- The power and encoder cables of a robot arm enter through this plate at the rear of its base. It also carries a small battery board on its inner side.
- Datum: the centre of the base's opening, 108 wide and 134 high with corners of 8. M4 threads stand at ±61 across, ±70 up. The machined face around is at least 139 wide and reaches 83 above the centre. A 1 mm rubber gasket goes between.
- Two rectangular connectors sit side by side at ±27 across, 22 below centre. Each has a body of 34 by 64, a flange of 43 by 93 by 4, and M4 screws 32 by 83 apart.
- The battery board is 102 by 42 with holes 92 by 32 apart, on M3 standoffs. It must pass the opening.
- Plugs are pulled by hand; coolant mist settles outside.
- Yearly need: 40.

This is a flat lid with many threads, so it is a laser-cut sheet of 5052 aluminium, tapped in a jig, tumbled and painted.

The thickness is 6: an M4 × 10 screw through the 4 mm connector flange then uses its last 6 mm wholly in thread, and doesn't stand out inside. The outline is 134 by 156 with corners of 6, which covers the opening by 13 at the sides and 11 above and below.

Two cutouts of 35 by 65 give the connector bodies 0.5 all round. Eight M4 threads hold the connectors, and four 4.5 holes hold the plate.

The battery board goes above the connectors, centred 43 up. It then spans 22 to 64 and clears the opening's upper edge by 3, and the rounded corners there by 0.9. Its four M3 holes go right through, and the lower two come out about 1 mm above the connector flanges. Coolant that settles on these flanges could creep in along dry threads to the battery board. The four standoffs are therefore screwed into degreased threads with a sealing threadlocker, which cures before the plate is fitted. It also keeps them from turning when the board is unscrewed.

CAD program (build123d, mm):

```python
"""Connector plate."""

import math
from typing import NamedTuple
from build123d import *

PITCH = {3: 0.5, 4: 0.7, 5: 0.8, 6: 1, 8: 1.25, 10: 1.5, 12: 1.75, 16: 2, 20: 1.5, 22: 1, 25: 1.5, 32: 1.5}
CLEARANCE = {3: 3.4, 4: 4.5, 5: 5.5, 6: 6.6, 8: 9, 10: 11, 12: 14}
COUNTERBORE = {3: 6.5, 4: 8, 5: 10, 6: 11, 8: 15, 10: 18, 12: 20}
CAP_HEAD = "ISO4762"
BUTTON_HEAD = "ISO7380"
COUNTERSUNK = "ISO10642"
DRILL_POINT = 140


class Bolts(NamedTuple):
    """A screwed joint. Each seat lies on the tapped face with z toward the head, which bears grip above it."""

    name: str
    seats: list
    d: int
    length: float
    grip: float
    kind: str = CAP_HEAD
    through: float = 0  # thickness of the wall, if it is tapped right through
    hole: float = 0  # in the clamped piece, if wider than the medium fit
    fine: float = 0  # pitch, if not the usual one

    @property
    def pitch(self):
        return self.fine or PITCH[self.d]

    @property
    def clearance(self):
        return self.hole or CLEARANCE[self.d]

    @property
    def thread(self):
        return self.through or math.ceil(2 * (self.length - self.grip + 1.5 * self.pitch)) / 2

    @property
    def drilled(self):
        return self.through or self.thread + math.ceil(3.2 * self.pitch) / 2

    @property
    def copies(self):
        return [f"{self.name}-{k + 1}" for k in range(len(self.seats))]

    def seen_from(self, place):
        """The same joint in the coordinates of a piece that stands at place."""
        return self._replace(seats=[place.inverse() * seat for seat in self.seats])

    def placed(self, place):
        return self._replace(seats=[place * seat for seat in self.seats])


PLATE_SIZE, PLATE_T = (134, 156), 6
PLATE_BOLTS = Bolts("Connector plate screw", [Pos(x, y, 0) for x in (-61, 61) for y in (-70, 70)], 4, 14, PLATE_T, BUTTON_HEAD)
CONNECTORS = [Pos(x, -22, PLATE_T) for x in (-27, 27)]
CONNECTOR_CUTOUT = (35, 65)
CONNECTOR_FLANGE = (43, 93, 4)
CONNECTOR_BOLTS = Bolts("Connector screw", [at * Pos(x, y, 0) for at in CONNECTORS for x in (-16, 16) for y in (-41.5, 41.5)], 4, 10, CONNECTOR_FLANGE[2], BUTTON_HEAD, PLATE_T)
BOARD_T, BOARD_STANDOFF = 1.6, 8
BATTERY_BOARD_HOLES = [(x, y) for x in (-46, 46) for y in (-16, 16)]
BATTERY_PLACE = Pos(0, 43, -BOARD_STANDOFF) * Rot(0, 180, 0)
BATTERY_BOLTS = Bolts("Battery board screw", [BATTERY_PLACE * Pos(x, y, 0) for x, y in BATTERY_BOARD_HOLES], 3, 6, BOARD_T)
BATTERY_STUDS = Bolts("Battery standoff", [seat * Pos(0, 0, -BOARD_STANDOFF) for seat in BATTERY_BOLTS.seats], 3, 0, 0, through=PLATE_T)  # set in sealing threadlocker, against coolant from outside


def outline(*corners):
    """A face from corners (x, y), or (x, y, radius) where one is rounded."""
    points, edges, ends = [Vector(c[0], c[1]) for c in corners], [], []
    for k, (corner, p) in enumerate(zip(corners, points)):
        radius = corner[2] if len(corner) > 2 else 0
        a, b = (points[k - 1] - p).normalized(), (points[(k + 1) % len(points)] - p).normalized()
        half = math.radians(a.get_angle(b)) / 2
        ends.append((p + a * radius / math.tan(half), p + b * radius / math.tan(half)))
        if radius:
            edges.append(Edge.make_three_point_arc(ends[k][0], p + (a + b).normalized() * (radius / math.sin(half) - radius), ends[k][1]))
    edges += [Edge.make_line(ends[k - 1][1], ends[k][0]) for k in range(len(ends)) if (ends[k - 1][1] - ends[k][0]).length > 1e-6]
    face = Face(Wire(edges))
    return face if face.normal_at().Z > 0 else -face


def oblong(width, height, radius=0, x=0, y=0):
    return outline(*[(x + i * width / 2, y + j * height / 2, radius) for i, j in ((-1, -1), (1, -1), (1, 1), (-1, 1))])


def prism(face, z0, z1, place=Location(), draft=0, edge=0):
    """The face drawn from z0 to z1 of a place; it narrows by draft, and its far edge is rounded."""
    with BuildPart() as body:
        start = Pos(0, 0, z0) * face
        extrude(start if z1 > z0 else -start, amount=abs(z1 - z0), taper=draft)
        if edge:
            fillet(body.faces().sort_by(Axis.Z)[-1 if z1 > z0 else 0].edges(), edge)
    return place * body.part


def spun(*corners, place=Location()):
    """A half section (radius, z), turned about the z axis of a place."""
    return place * Solid.revolve(Plane.XZ * outline(*corners), 360, Axis.Z)


def cut(*bodies):
    add(list(bodies), mode=Mode.SUBTRACT)


def point_length(d):
    return d / 2 / math.tan(math.radians(DRILL_POINT / 2))


def tap(*joints):
    """Tapped holes, drawn at the major diameter, with the drill's run-out below blind ones."""
    for joint in joints:
        r, core = joint.d / 2, joint.d - joint.pitch
        blind = [(core / 2, -joint.thread), (core / 2, -joint.drilled), (0, -joint.drilled - point_length(core))]
        hole = spun((0, 0), (r, 0), (r, -joint.thread), *([(0, -joint.thread)] if joint.through else blind))
        cut(*[seat * hole for seat in joint.seats])


def drill_clear(joint, sunk=0, start=0):
    """Clearance holes; sunk is the depth of the counterbore above the head's seat."""
    r, top = joint.clearance / 2, joint.grip
    if joint.kind == COUNTERSUNK:
        rim = 1.12 * joint.d + sunk
        mouth = [(r, top + sunk - rim + r), (rim, top + sunk), (0, top + sunk)]
    else:
        mouth = [(r, top), (COUNTERBORE[joint.d] / 2, top), (COUNTERBORE[joint.d] / 2, top + sunk), (0, top + sunk)] if sunk else [(r, top), (0, top)]
    hole = spun((0, start), (r, start), *mouth)
    cut(*[seat * hole for seat in joint.seats])


def connector_plate_sheet():
    cutouts = [oblong(*CONNECTOR_CUTOUT, 2, at.position.X, at.position.Y) for at in CONNECTORS]
    return oblong(*PLATE_SIZE, 6), cutouts


def flat_plate(sheet, t):
    face, openings = sheet
    add(prism(face, 0, t))
    if openings:
        cut(*[prism(opening, 0, t) for opening in openings])


with BuildPart() as plate:
    flat_plate(connector_plate_sheet(), PLATE_T)
    drill_clear(PLATE_BOLTS)
    tap(CONNECTOR_BOLTS, BATTERY_STUDS)

result = plate.part
```
